Design the pivot pin of a feed-roller arm on a felling head. The arm swings through 79° many times an hour and closes on tree stems.

- Two fixed decks, each 20 mm thick and bored 50 mm, hold the pin. From the top of the upper deck to the underside of the lower one is 395 mm.
- The arm's hub turns on it in two bronze bushes, 50 mm bore and 50 mm long, centred 51 and 347 mm below the top of the upper deck.
- Radial load is up to 49 kN on the upper bush and 22 kN on the lower, with the drum's feed force included.
- A locking plate, 8 mm thick and bored 50.2 mm, lies on the upper deck and is joined to the pin for good.
- Grease reaches the bushes through the hub.
- The pin goes in from above. Wet, gritty surroundings; 600 a year.

The upper bush decides the strength. Its centre is 41 mm from the middle of the upper deck, so bending is at most 49 kN × 41 mm over a section modulus of 12,300 mm³, or 163 MPa. 42CrMo4 carries that, and it can be induction hardened to resist grit in the bushes.

The pin is turned, hardened and ground to 49.94 mm, which leaves 0.06 mm to run in the bushes and to slide through the decks. It reaches 394 mm below the top of the upper deck and so ends 1 mm inside the lower one, where nothing can catch it. The lower end has a 1 mm chamfer to find the bores.

Above the deck it continues for 8 mm through the locking plate. That end has a 3 mm bevel to take the weld, which is made before hardening so that its heat does not soften the finished surface. The hub brings the grease, so the pin stays solid.

The part in build123d (millimetres):

```python
"""Arm pin."""

from functools import cache
from math import radians, sin, tan
from build123d import *

LIGHT_T = 8
DECK_T = 20
RUN = 0.06
LEAD_IN = 1
MAIN_PIN_D = 50
PIN_BEVEL = 3
LOWER_Z = 450
MIDDLE_Z = 825


def outline(*corners):
    """A face through corners (x, y); a third number rounds the corner, or chamfers it if it is negative."""
    points, turns = [Vector(*c[:2]) for c in corners], []
    for k, (p, c) in enumerate(zip(points, corners)):
        u, v = (points[k - 1] - p).normalized(), (points[(k + 1) % len(points)] - p).normalized()
        r, half = c[2] if len(c) > 2 else 0, radians(u.get_angle(v)) / 2
        if r > 0:
            turns.append([p + u * (r / tan(half)), p + (u + v).normalized() * (r / sin(half) - r), p + v * (r / tan(half))])
        else:
            turns.append([p - u * r, p - v * r] if r else [p])
    edges = []
    for turn, after in zip(turns, turns[1:] + turns[:1]):
        if len(turn) > 1:
            edges.append(Edge.make_three_point_arc(*turn) if len(turn) == 3 else Edge.make_line(*turn))
        if (after[0] - turn[-1]).length > 1e-6:
            edges.append(Edge.make_line(turn[-1], after[0]))
    face = Face(Wire(edges))
    return face if face.normal_at().Z > 0 else -face


def section(*corners):
    """A half section (radius, z) to revolve about z."""
    return Plane.XZ * outline(*corners)


def pin(d, length, flag_t=0):
    """A hardened and ground pin that hangs from z = 0; above that it is bevelled for the weld to its flag, which comes before the hardening."""
    r = (d - RUN) / 2
    revolve(section((0, flag_t), (r, flag_t, -(PIN_BEVEL if flag_t else LEAD_IN)), (r, -length, -LEAD_IN), (0, -length)), Axis.Z)


@cache
def make_arm_pin():
    with BuildPart() as part:
        pin(MAIN_PIN_D, MIDDLE_Z + DECK_T - LOWER_Z - 1, LIGHT_T)
    return part.part


result = make_arm_pin()
```
